A circuit breaker's foot holds a 35 mm top-hat rail between a fixed hook and this sliding catch. Positions are outward from the rail recess's centre, and back from the rail's front.

- The rail's lip is 1 mm thick, with its edge at 17.3 mm. Pushed on, the catch snaps behind it and takes up the play.
- A screwdriver from the front, at 38 mm, draws it back.
- Its plastic groove is 12.6 mm wide, from 21 mm outward and 0 to 2.9 mm back; the middle 8.6 mm starts at 17 mm and goes 5 mm back.
- Beside that middle, lugs at 17.7 to 21 mm reach 0.95 mm back.
- A rib across it at 33 to 34.2 mm reaches 2.6 mm back, stops the clip and carries the spring.
- Spring: 3.2 mm across, 10 mm long, 1.9 mm back; 4.8 N plus 2.2 N/mm.
- 2 million a year.

The clip must snap on, hold without rattling and let go, all by one sliding movement. Injection-moulded acetal slides well in a plastic groove without grease.

A ramp of about 45° lets the lip push the catch aside. That takes 17.3 − 15 = 2.3 mm. The trough for the rib is 4.1 mm long, so the clip can travel 4.1 − 1.2 = 2.9 mm. 

Behind the catch's tip a wedge rises 0.4 mm over 1.1 mm. It meets the lip with the clip about 0.9 mm back, so the spring drives it with 4.8 + 0.9 x 2.2 = 6.8 N and closes the play. The tip then lies 1.4 mm behind the lip.

Wings 12.2 mm across guide the clip. A 4.6 x 1.2 mm eye takes the screwdriver. The spring's pocket opens to the front and a coring recess to the rear, so a straight pull moulds both.

The model, in build123d:

```python
"""Rail clip. x is 0 at the rail recess's centre and negative outward; z rises toward the front, with the rail's front at z = 5."""

from build123d import *

ADD, CUT = Mode.ADD, Mode.SUBTRACT
DRAFT = 0.5
RAIL_FLOOR = 5
RAIL_SLOT = 1.15
CLIP_Z = 2.25
CLIP_TOP = 4.85
CLIP_TRAVEL = 2.9
CLIP_RIB = (-34.2, -33)
CLIP_EYE = -37.6
CATCH_X, CATCH_LAND, CATCH_WEDGE = -15, 1, (1.1, 0.4)  # the spring drives the wedge under the rail's lip
CLIP_SPRING = (0.45, 3.2, 9, 12.2, 10)


def outline(*points):
    """A face through points; a third number rounds that corner."""
    with BuildSketch() as face:
        Polygon(*[p[:2] for p in points], align=None)
        for p in points:
            if len(p) == 3:
                fillet(face.vertices().sort_by_distance(p[:2])[0], p[2])
    return face.sketch


def rect(x0, z0, x1, z1):
    return outline((x0, z0), (x1, z0), (x1, z1), (x0, z1))


def pad(face, y0, y1, mode=ADD, angle=DRAFT):
    """Extrudes an outline from y0 to y1, narrowing by the mould's draft."""
    for f in face.faces():
        solid = Solid.extrude(Plane.XZ.offset(-y0) * f, (0, y1 - y0, 0))
        if angle:
            solid = solid.draft(solid.faces() - solid.faces().filter_by(Axis.Y), Plane((0, y0, 0), z_dir=(0, y1 - y0, 0)), angle)
        add(solid, mode=mode)


lip, (run, rise) = RAIL_FLOOR - RAIL_SLOT, CATCH_WEDGE
land, root = CATCH_X - CATCH_LAND, CATCH_X - CATCH_LAND - run
side = outline((-35.5, 0.4), (-17.9, 0.4), (CATCH_X, lip - 0.6), (CATCH_X, lip), (land, lip), (root, lip + rise), (root, CLIP_TOP), (-35.5, CLIP_TOP))
with BuildPart() as clip:
    pad(side, -4.1, 4.1, angle=0)
    pad(side & rect(-22, CLIP_Z, CATCH_X, lip), -6.1, 6.1, angle=0)  # the catch is as wide as the wings
    with BuildSketch(Plane.XY.offset(CLIP_Z)):
        add(rect(-37.1, -6.1, -21.4, 6.1))  # wings
        add(outline((-36.5, -3.5), (-36.5, 3.5), (CLIP_EYE - 1.7, 3.5, 1.2), (CLIP_EYE - 1.7, -3.5, 1.2)))
    extrude(amount=CLIP_TOP - CLIP_Z)
    with BuildSketch(Plane.XY.offset(CLIP_TOP)), Locations((CLIP_EYE, 0)):
        SlotOverall(4.6, 1.2, rotation=90)  # eye for a screwdriver
    extrude(amount=-CLIP_TOP, mode=CUT)
    pad(rect(CLIP_RIB[0], CLIP_Z, CLIP_RIB[1] + CLIP_TRAVEL, RAIL_FLOOR), -7, 7, CUT, 0)  # its ends stop on the case's rib
    extrude(Pos(Z=CLIP_TOP) * rect(CLIP_RIB[1] - 0.3, -1.8, CLIP_RIB[1] + CLIP_SPRING[4], 1.8), 3.5, dir=(0, 0, -1), taper=DRAFT, mode=CUT)
    extrude(Pos(Z=0.4) * rect(-21.8, -2.8, -19, 2.8), 2.9, dir=(0, 0, 1), mode=CUT)

result = clip.part
```
